A right-handed propeller is needed for a reversible underwater thruster, 120 a year. It turns in a 175 mm duct at up to 2000 rpm, taking 5.5 N m and giving up to 400 N either way. It sits on a 10 mm shaft and is driven by a steel hexagon, 24 mm across flats and 9 mm long. Measured from the hexagon's rear face, a spinner of 34 mm diameter closes the hub at 34.3 mm; the motor's nose behind that face is 44 mm in diameter. The hexagon's loose cross pin ends flush with its flats and must not creep out. Seawater, sand and bits of weed pass through.

Thrust must be equal both ways, so the three blades have symmetric lens sections. Sintered PA12 needs no mould, which 120 a year would hardly repay, and prints twisted blades without supports; the axis stands upright.

The diameter is 170 mm, 2.5 mm clear of the duct, and the pitch is 150 mm. The hub tapers from 44 to 34 mm over 34 mm and so continues nose and spinner. A hexagonal socket, 9 mm deep with 0.3 mm of play, takes the torque on its flats. Its walls also cover the ends of the cross pin.

Each blade carries 133 N at about 60 mm radius, 38 mm out from the root. The root is some 14.5 mm thick with about 530 mm³ of section modulus, so bending is about 10 MPa, low for PA12. A 3 mm fillet eases the corner, and the blade thins to a little over 3 mm at the tip.

The model, in FreeCAD:

```python
"""Right propeller."""

import math

import FreeCAD as App
import Part
from FreeCAD import Vector

SHAFT_R = 5
DRIVE_HEX, DRIVE_L, HUB_PLAY = 24, 9, 0.3  # the hub sits on a pinned steel hexagon, which takes its thrust toward the motor with 1.0 MPa and its torque with 7 MPa
HUB_L = 34
HUB_R = 22
HUB_TIP_R = 17
PROP_D = 170
PROP_PITCH = 150
BLADES = 3
BLADE_EDGE, BLADE_FILLET, BLADE_SECTIONS = 1.2, 3, [(10, 24, 17), (38, 46, 10.5), (62, 58, 6), (88, 68, 3)]  # radius, chord, thickness: about 10 MPa in the root at 400 N
ORIGIN = Vector(0, 0, 0)
Z_AXIS = Vector(0, 0, 1)


def drive_hexagon(play=0):
    corner_r = (DRIVE_HEX + play) / 2 / math.cos(math.radians(30))
    angles = [math.radians(30 + 60 * i) for i in range(6)]
    points = [Vector(corner_r * math.cos(a), corner_r * math.sin(a), 0) for a in angles]
    return Part.Face(Part.makePolygon(points + points[:1]))


def blade_section(r, chord, thick):
    pitch_angle = math.atan2(PROP_PITCH, math.tau * r)
    c, s = math.cos(pitch_angle), math.sin(pitch_angle)

    def point(u, v):
        return Vector(r, u * c - v * s, u * s + v * c)

    edges = []
    for side in (-1, 1):
        start = point(-side * chord / 2, side * BLADE_EDGE / 2)
        middle = point(0, side * thick / 2)
        end = point(side * chord / 2, side * BLADE_EDGE / 2)
        corner = point(side * chord / 2, -side * BLADE_EDGE / 2)
        edges.append(Part.Arc(start, middle, end).toShape())
        edges.append(Part.LineSegment(end, corner).toShape())
    return Part.Wire(edges)


def make_right_propeller():
    # symmetric sections, for equal thrust both ways
    sections = [blade_section(r, chord, thick) for r, chord, thick in BLADE_SECTIONS]
    blade = Part.makeLoft(sections, True, False, False, 8)
    disc = Part.makeCylinder(PROP_D / 2, 2 * HUB_L, Vector(0, 0, -HUB_L))
    disc.rotate(ORIGIN, Z_AXIS, 180)  # keeps the seam away from the blade tip
    blade = blade.common(disc).translated(Vector(0, 0, HUB_L / 2))

    propeller = Part.makeCone(HUB_R, HUB_TIP_R, HUB_L)
    propeller.rotate(ORIGIN, Z_AXIS, 180 / BLADES)  # keeps the seam between two blades
    propeller = propeller.fuse([blade.rotated(ORIGIN, Z_AXIS, i * 360 / BLADES) for i in range(BLADES)])

    # the blade roots are the inner wires of the hub's cone
    cone = max((f for f in propeller.Faces if isinstance(f.Surface, Part.Cone)), key=lambda f: f.Area)
    outer = cone.OuterWire
    roots = [edge for wire in cone.Wires if not wire.isSame(outer) for edge in wire.Edges]
    propeller = propeller.makeFillet(BLADE_FILLET, roots)

    propeller = propeller.cut(Part.makeCylinder(SHAFT_R + HUB_PLAY / 2, HUB_L))
    socket = drive_hexagon(HUB_PLAY).extrude(Vector(0, 0, DRIVE_L))
    return propeller.cut(socket)  # socket of the drive collar, whose pin it shuts in


result = make_right_propeller()
Part.show(result)
```
